A leaning feed chute stands on the inlet of a hammer mill and needs a base flange, 20 a year, that leaves no step in the way of dry shavings, which slide down the chute's front wall. From the inlet's centre, the flange below is 1,600 x 400 mm with an opening of 1,480 x 300 mm, notched at both ends to 760 mm over a width of 60 mm, and M10 threads at 0, 261, 522 and 783 mm to either side in rows 180 mm in front and behind, and at 783 mm to either side, 60 mm in front and behind; the chute's end plates stand from 740 to 750 mm, and its 5 mm walls, leaning forward by 30 degrees, have their outer faces 125 mm in front and 155 mm behind. The feeder's 6 kN acts 60 mm in front of the lower flange's front edge, and a 180 kg magnet unit swings to 210 mm in front of it.

The chute needs a flat foot that rests on the inlet and resists tipping forward. It is a 5 mm plate of S235, laser-cut to 1,600 x 400 mm with eighteen 11 mm holes, and welded under the chute's walls.

The opening is 1,480 mm long and runs from 119 mm in front to 146 mm behind. Its front edge is in line with the inner face of the front wall, on which the shavings slide, so they meet no step. It is nowhere larger than the opening below, and the plate also covers the two notches there.

Feeder and magnet tip the chute about the front edge. The seven rear screws together hold (6,000 x 60 + 1,770 x 210) / 380 = 1.9 kN, or 0.28 kN each.

The plate is stressed most where it projects 75 mm in front of the chute. With 6 + 1.8 + 1.9 = 9.7 kN on its edge, and the chute's own weight left out, it sees 9,700 x 75 / (1,500 x 5² / 6) = 116 MPa, half of its yield.

The part in build123d (millimetres):

```python
"""Chute foot."""

from math import cos, radians, sin, tan
from build123d import *

PLATE_T = 10
INLET_X = 800
INLET_Y = 200
INLET_SCREW_X, INLET_SCREW_Y, INLET_SCREW_PITCH, INLET_END_SCREW_Y = 783, 180, 261, 60
CHUTE_LEAN, CHUTE_T, CHUTE_X, CHUTE_Y = 30, 5, 750, (-125, 155)


def sind(a):
    return sin(radians(a))


def cosd(a):
    return cos(radians(a))


def tand(a):
    return tan(radians(a))


class Outline(BaseSketchObject):
    """A polygon of corners (u, v) or rounded corners (u, v, radius)."""

    def __init__(self, corners, mode=Mode.ADD):
        area = sum(a[0] * b[1] - b[0] * a[1] for a, b in zip(corners, [*corners[1:], corners[0]]))
        corners = list(corners if area > 0 else reversed(corners))
        points, ends, arcs = [Vector(c[0], c[1]) for c in corners], [], []
        for i, (corner, p) in enumerate(zip(corners, points)):
            if len(corner) == 2:
                ends.append((p, p))
                continue
            a, b = (points[i - 1] - p).normalized(), (points[(i + 1) % len(points)] - p).normalized()
            half = a.get_angle(b) / 2
            ends.append((p + a * corner[2] / tand(half), p + b * corner[2] / tand(half)))
            arcs.append(Edge.make_three_point_arc(ends[-1][0], p + (a + b).normalized() * corner[2] * (1 / sind(half) - 1), ends[-1][1]))
        lines = [Edge.make_line(a[1], b[0]) for a, b in zip(ends, ends[1:] + ends[:1]) if (a[1] - b[0]).length > 1e-6]
        super().__init__(Face(Wire(lines + arcs)), 0, None, mode)


def box_corners(u0, u1, v0, v1, *radius):
    return [(u0, v0, *radius), (u1, v0, *radius), (u1, v1, *radius), (u0, v1, *radius)]


def grid(us, vs):
    return [(u, v) for u in us for v in vs]


def either(size):
    return -size, size


def holes(points, d):
    """Round holes in the sketch that is open."""
    with Locations(*points):
        Circle(d / 2, mode=Mode.SUBTRACT)


CLEAR = {4: 4.5, 5: 5.5, 6: 6.6, 8: 9, 10: 11, 12: 13.5, 16: 17.5, 20: 22, 24: 26}  # clearance holes
INLET_SCREWS = grid([k * INLET_SCREW_PITCH for k in range(-3, 4)], either(INLET_SCREW_Y)) + grid(either(INLET_SCREW_X), either(INLET_END_SCREW_Y))
CHUTE_INNER_X = CHUTE_X - PLATE_T
CHUTE_WALL_Y = CHUTE_T / cosd(CHUTE_LEAN)

with BuildPart() as flange:
    with BuildSketch():
        RectangleRounded(2 * INLET_X, 2 * INLET_Y, 5)
        Outline(box_corners(-CHUTE_INNER_X, CHUTE_INNER_X, CHUTE_Y[0] + CHUTE_WALL_Y, CHUTE_Y[1] - CHUTE_WALL_Y - 3), mode=Mode.SUBTRACT)
        holes(INLET_SCREWS, CLEAR[10])
    extrude(amount=CHUTE_T)

result = flange.part
```
